The wearer of a lifting aid slips a hook under each side of a carton, and cords from overhead take the weight. Design the steel part of that hook.

Its top is a straight cross part, whose axis is the datum. A plastic grip will be moulded round it, round both corners and down to 13 mm below the datum on two legs, which stand 90 mm apart on their axes. Below that, two prongs go under the carton. They should reach at least 45 mm from the legs, tip upward so that the carton can't slide off, and lie no more than 50 mm below the datum. Rubber caps, 40 mm deep, push onto them.

A hook carries 147 N, and 294 N in a proof test, at worst all on the prong tips. Damp, knocks and scraping are normal. 4,000 a year.

One length of rod with four bends makes the cross part, both legs and both prongs, with no weld. The rod is 6 mm, with 9 mm bends throughout.

The prongs turn 113 degrees from the legs, so they rise by 23 degrees. Each is straight for 42 mm, enough for its 40 mm cap, and reaches 51 mm from the leg. The lowest point is 40 mm below the cross part.

At the tips, 73.5 N a prong is 3.75 N m on 21.2 mm³, or 177 MPa; the tight bend raises this to about 240 on its inside. The proof load doubles it to 480, at which common structural steel would stay bent. So the rod is C45, bent annealed, then hardened and tempered to a yield of about 650 MPa. Zinc flake protects it from damp.

The part in CadQuery (millimetres):

```python
"""Hook. The origin is the middle of the cross part, on its axis; y is up, and the prongs reach toward +z."""

import math

import cadquery as cq

HOOK_D, HOOK_BEND_R, HOOK_SPAN, HOOK_LEG, HOOK_PRONG, HOOK_ANGLE = 6, 9, 90, 19, 42, 113

LEG_X, LEG_Y = HOOK_SPAN / 2, -HOOK_BEND_R - HOOK_LEG  # the lower end of a leg


def bend_point(angle):
    """A point on the centre line of a prong's bend, from the lower end of the leg."""
    a = math.radians(angle)
    return -HOOK_BEND_R * math.sin(a), HOOK_BEND_R * (1 - math.cos(a))


# the cross part and its two legs
bow_course = (
    cq.Workplane("XY")
    .moveTo(-LEG_X, LEG_Y)
    .vLine(HOOK_LEG)
    .tangentArcPoint((HOOK_BEND_R, HOOK_BEND_R))
    .hLine(HOOK_SPAN - 2 * HOOK_BEND_R)
    .tangentArcPoint((HOOK_BEND_R, -HOOK_BEND_R))
    .vLine(-HOOK_LEG)
)
bow = cq.Workplane("XZ", origin=(-LEG_X, LEG_Y, 0)).circle(HOOK_D / 2).sweep(bow_course)

# a prong with its bend, chamfered at the free end
prong_course = (
    cq.Workplane("YZ", origin=(LEG_X, LEG_Y, 0))
    .threePointArc(bend_point(HOOK_ANGLE / 2), bend_point(HOOK_ANGLE))
    .polarLine(HOOK_PRONG, 180 - HOOK_ANGLE)
)
prong = (
    cq.Workplane("XZ", origin=(LEG_X, LEG_Y, 0))
    .circle(HOOK_D / 2)
    .sweep(prong_course)
    .faces(">Z")
    .edges()
    .chamfer(1)
)

result = bow.union(prong).union(prong.mirror("YZ"))
```
